Two magnetic read heads in a robot joint look down on two code rings. They need one common support. Datum: joint axis, and the end shield's face at z = 0.

- The shield is flat aluminium, 9 mm thick, and can be drilled. Screw heads leave room out to radius 59.
- A brake of radius 46 stands on it up to z = 24.
- The motor's ring has radius 34 and its face at z = 28; the output's has radius 26 and its face at z = 32. Both turn.
- Each head is 11 mm wide and 2.5 mm thick. It has two M2 screws at radius 40 and two 2 mm pegs at radius 44, both pairs 6.6 mm apart. One peg is round, the other relieved along the line between them. A shim lies under the head: 0.5 mm as drawn, and to be had from 0.1 to 1 mm in steps of 0.1.
- Gap from head to ring: 0.5 mm, ±0.15.
- The circuit board above starts at z = 35, with openings over the heads.
- The joint's vibration must not shift the heads, and they must return to place after service.
- Yearly: 3000.

The gap is small, so the heads get a short, stiff path to the shield and touch neither board nor cover. The carrier is a 56° arc segment. Its foot, from radius 47 to 58, passes the brake with 1 mm to spare. A shelf reaches inward over the brake to radius 34.8, which keeps 0.8 mm from both the brake and the motor's ring.

Each half of the shelf's top is level with its own ring's face, at z = 28 and 32. With the rings at their drawn heights, the shim's thickness is then the gap itself. Real rings stray from those heights, so in each joint the ring's face is gauged from its seat, and the shim is chosen that brings the gap within 0.05 mm of 0.5.

The arc outline is constant in height, so I extrude it in 6063-T6 and saw it to length. Milling then cuts the room under the shelf and the two seats.

Two M4 x 25 screws hold it. Two 3 mm dowels, in a hole and a slot, put it back in the same place after service. The heads' pegs fit reamed holes of Ø2.02.

The model, in CadQuery:

```python
"""Large reader carrier. Dowelled and screwed to the end shield beside the rotor's bearing, it holds both read heads; board, cap and harness don't touch it.
The origin is the joint's, on its axis: the end shield's face, which is z = 0 in the brief, lies at z = 21.5 here. The carrier's middle is on +x."""

import math
import cadquery as cq

PIN_FIT = 0.02
PIN_FLOAT = 1  # of two dowels that locate a piece, the second stands in a slot so much longer than wide
PITCH = {2: 0.4, 2.5: 0.45, 3: 0.5, 4: 0.7, 5: 0.8, 6: 1.0, 8: 1.25, 10: 1.5, 16: 2.0}
CLEAR = {2: 2.4, 2.5: 2.9, 3: 3.4, 4: 4.5, 5: 5.5, 6: 6.6, 8: 9.0, 10: 11.0}
SINK = {2.5: 5, 3: 6.2, 4: 8, 5: 9.5, 6: 11, 8: 14.5, 10: 18}  # counterbores

RING_T = 3
READER_SPREAD = 15
READER_REACH = 9
READER_SCREW, READER_PEG, READER_PITCH = (2, 6), (2, 2.5, 4), 6.6  # its pegs: diameter, length, behind the screws; both pairs stand so far apart
READER_DOWEL = (3, 8)
READER_PLAY = 0.8

# carrier of the read heads: its foot's two radii; angles from its middle to dowels, screws and ends; the screws' length
(inner, outer), (dowels, bolts, half), length = (47, 58), (13, 22, 28), 25
size = 4  # thread of its screws
tube_d = 37  # cable tube: outside

brake_z = 21.5
brake_h = 24
ring_z = brake_z + brake_h + 1
slow_z = ring_z + RING_T + 1  # the output's code ring

# Radii at which the motor's and the output's code rings are read
slow = tube_d / 2 + 5
fast = slow + 7.5
reader_r = fast + READER_REACH  # Radius of the read heads' screws

# Inner radius and underside of the carrier's shelf, which reaches over the brake to the motor's code ring
lip, under = fast + 3 + READER_PLAY, brake_z + brake_h + READER_PLAY

# each head is level with its code ring's face
fast_top, slow_top = ring_z + RING_T, slow_z + RING_T


def polar(r, angle, z=0):
    return (r * math.cos(math.radians(angle)), r * math.sin(math.radians(angle)), z)


def sector(start, top):
    """One half of the carrier, from the angle start."""
    return (
        cq.Workplane("XZ")
        .polyline([(inner, brake_z), (outer, brake_z), (outer, top), (lip, top), (lip, under), (inner, under)])
        .close()
        .revolve(half, (0, 0, 0), (0, 1, 0))
        .rotate((0, 0, 0), (0, 0, 1), start)
    )


def drill(plane, places, *steps):
    """Tools for holes that go down from the plane; each step is a diameter and the depth it reaches."""
    points, z = [(0, 0.5)], 0.5
    for d, depth in steps:
        points += [(d / 2, z), (d / 2, -depth)]
        z = -depth
    points.append((0, z - 0.3 * steps[-1][0]))
    tool = cq.Workplane("XZ").polyline(points).close().revolve(360, (0, 0, 0), (0, 1, 0)).val()
    return cq.Workplane(plane).pushPoints(places).eachpoint(lambda loc: tool.moved(loc), useLocalCoordinates=True)


carrier = sector(-half, fast_top).union(sector(0, slow_top))

# its own two screws
foot_r = (inner + outer) / 2
high = slow_top - brake_z
carrier = carrier.cut(
    drill(
        cq.Plane((0, 0, slow_top), (1, 0, 0), (0, 0, 1)),
        [polar(foot_r, -bolts), polar(foot_r, bolts)],
        (SINK[size], high - length + 2 * size - 1),
        (CLEAR[size], high + 1),
    )
)

# A reamed hole for the first of two dowels, and for the second a slot along the line between them
dowel_d, dowel_depth = READER_DOWEL[0] + PIN_FIT, READER_DOWEL[1] / 2 + 1
carrier = carrier.cut(
    drill(cq.Plane(polar(foot_r, -dowels, brake_z), (1, 0, 0), (0, 0, -1)), [(0, 0)], (dowel_d, dowel_depth))
)
carrier = carrier.cut(
    cq.Workplane("XY", origin=polar(foot_r, dowels, brake_z))
    .slot2D(dowel_d + PIN_FLOAT, dowel_d, 90)
    .extrude(dowel_depth)
)

# on each seat the threads and the pegs' holes
screw_d, pitch = READER_SCREW[0], PITCH[READER_SCREW[0]]
for angle, top in ((-READER_SPREAD, fast_top), (READER_SPREAD, slow_top)):
    seat = cq.Plane(polar(reader_r, angle, top), polar(1, angle), (0, 0, 1))
    screws = [(0, -READER_PITCH / 2), (0, READER_PITCH / 2)]
    pegs = [(READER_PEG[2], y) for _, y in screws]
    carrier = carrier.cut(drill(seat, screws, (screw_d, 4), (screw_d - pitch, 4 + 3 * pitch)))
    carrier = carrier.cut(drill(seat, pegs, (READER_PEG[0] + PIN_FIT, 4)))

result = carrier
```
